Behind an opening at the top of a control cabinet sits the 380 V switchgear. This part closes that opening, and only someone with a tool may get it off. The opening is 564 mm wide and 130 mm high, in a flat 2 mm steel rim that is 20 mm wide at the left, right and top. The upper edge of the cabinet's door lies 20 mm below the opening and has to stay free. A hand may push against the part, but it carries nothing. The cabinet stands indoors, beside a machine that spatters a little oil. Three cabinets are built a year.

A flat sheet on the rim is enough. At 604 × 164 mm it reaches the rim's outer edges at the sides and top. At the bottom it overlaps by 14 mm and so ends 6 mm above the door.

It is cut by laser from 2 mm DC01, holes included. Bent edges would stiffen it, but the rim already backs it all round, and a hand's push only has to be carried across 130 mm. Flat, it needs no folding and lies close to the rim.

Four M4 pan-head screws, two at each end and 110 mm apart, go into nuts pressed into the rim, so one screwdriver opens it and no loose nut can fall among live parts.

The cover is painted, and paint under plain screw heads could insulate it from the rim, so a loose 380 V wire that touched it could make it live. Each screw therefore carries a captive toothed lock washer under its head, which bites through the paint to bare steel and can't be left off or dropped among live parts. With the washer, about 1 mm thick, the 8 mm screws still reach through cover, rim and nut, 6 mm in all.

From the screws the earth runs through the nuts into the rim, which is earthed with the cabinet. The rim's designer is asked to have the nuts pressed in before the rim is painted, and their threads plugged while it is.

The long edges are free for 582 mm between the screws, and there is no seal. The cover keeps out fingers and spatter, but would not keep out a jet of water.

The model, in build123d:

```python
"""Head cover."""

from typing import NamedTuple
from build123d import *

RIGHT = (1, 0, 0)
BACK = (0, 1, 0)
FRONT = (0, -1, 0)
SINKING = (Align.CENTER, Align.CENTER, Align.MAX)
G18, G14, G38 = 9.73, 13.16, 16.66  # pipe threads ISO 228, outside diameters
PITCH = {3: 0.5, 4: 0.7, 5: 0.8, 6: 1, 8: 1.25, 10: 1.5, 12: 1.75, G18: 0.907, G14: 1.337, G38: 1.337}
CLEARANCE = {3: 3.4, 4: 4.5, 5: 5.5, 6: 6.6, 8: 9, 10: 11}
COUNTERBORE = {4: 8, 5: 10, 6: 11, 8: 15}


def aim(point, way, side=None):
    """A place whose z axis points that way, and whose x axis points to that side."""
    side = side or (BACK if abs(Vector(way).X) > 0.9 else RIGHT)
    return Plane(origin=point, x_dir=side, z_dir=way).location


class Room(NamedTuple):
    """The space that a prismatic piece fills. Its lower front left corner is the piece's origin."""
    x0: float
    x1: float
    y0: float
    y1: float
    z0: float
    z1: float

    at = property(lambda s: Pos(s.x0, s.y0, s.z0))
    size = property(lambda s: (s.x1 - s.x0, s.y1 - s.y0, s.z1 - s.z0))
    x = property(lambda s: (s.x0 + s.x1) / 2)
    y = property(lambda s: (s.y0 + s.y1) / 2)
    z = property(lambda s: (s.z0 + s.z1) / 2)

    def datum(self):
        """Lets features be placed by the machine's coordinates."""
        return Locations((-self.x0, -self.y0, -self.z0))

    def plan(self):
        """Sketch plane on the underside, in the machine's x and y; it extrudes upward."""
        return Plane(origin=(-self.x0, -self.y0, 0))

    def face(self):
        """Sketch plane on the back, in the machine's x and z; it extrudes to the front."""
        return Plane(origin=(-self.x0, self.y1 - self.y0, -self.z0), x_dir=RIGHT, z_dir=FRONT)

    def end(self):
        """Sketch plane on the left end, in the machine's y and z; it extrudes to the right."""
        return Plane(origin=(0, -self.y0, -self.z0), x_dir=BACK, z_dir=RIGHT)


class Fasteners:
    """A set of like screws or nuts. seats: where they bear; way: where their heads point; sunk: depth of the counterbore."""
    sets = []

    def __init__(self, kind, d, length, way, seats, sunk=0, frame=Location()):
        self.kind, self.d, self.length, self.way, self.seats, self.sunk, self.frame = kind, d, length, way, seats, sunk, frame
        self.name = f"{kind} M{d}" + (f"x{length}" if length else "")
        first = sum(len(s.seats) for s in self.sets if s.name == self.name) + 1
        self.copies = [f"{self.name}-{first + k}" for k in range(len(seats))]
        self.sets.append(self)


RACK = Pos(-400, 400, 0) * Rot(0, 0, 40)
FRAME_H = 1870
STRAP = Room(90, 120, -6, 0, 830, FRAME_H - 10)
CABINET, DOOR_H = Room(3, 607, -160, STRAP.y0, 1274, 1864), 420  # the whole cabinet, and its door's height; the head above the door holds the mains gear behind this cover
CABINET_RIM = CABINET._replace(y0=CABINET.y0 - 2, y1=CABINET.y0)
HEAD_COVER = CABINET_RIM._replace(y0=CABINET_RIM.y0 - 2, y1=CABINET_RIM.y0, z0=CABINET.z0 + DOOR_H + 6)
HEAD_Z = (CABINET.z0 + DOOR_H + CABINET.z1) / 2
COVER_SCREWS = Fasteners("Pan screw", 4, 8, FRONT, [(x, HEAD_COVER.y0, HEAD_Z + z) for x in (CABINET.x0 + 11, CABINET.x1 - 11) for z in (-55, 55)], frame=RACK)  # with captive toothed washers, which earth the painted cover


def block(room, r=0, mode=Mode.ADD):
    """The room as a solid or a pocket, its upright edges rounded by r."""
    with BuildPart(mode=Mode.PRIVATE) as box:
        Box(*room.size, align=Align.MIN)
        if r:
            fillet(box.edges().filter_by(Axis.Z), r)
    add(room.at * box.part, mode=mode)


def hole(d, points, way, depth):
    """Holes into a face that looks that way."""
    with Locations(*[aim(p, way) for p in points]):
        Cylinder(d / 2, depth, align=SINKING, mode=Mode.SUBTRACT)


def tapped(d, points, way, depth, pitch=None):
    """Threads of that depth, drilled two pitches deeper."""
    pitch = pitch or PITCH[d]
    hole(d, points, way, depth)
    hole(round(20 * (d - pitch) + 0.01) / 20, points, way, depth + 2 * pitch)


def clear(*sets):
    """Clearance holes and counterbores for these screws."""
    for s in sets:
        hole(CLEARANCE[s.d], s.seats, s.way, s.length)
        if s.sunk:
            hole(COUNTERBORE[s.d], s.seats, tuple(-v for v in s.way), s.sunk)


def tap(*sets):
    """Threads for these screws."""
    for s in sets:
        tapped(s.d, s.seats, s.way, s.length + 2 * PITCH[s.d])


room = HEAD_COVER
through = [COVER_SCREWS]
into = ()

with BuildPart() as piece, room.datum():
    block(room)
    clear(*through)
    tap(*into)

result = piece.part
```
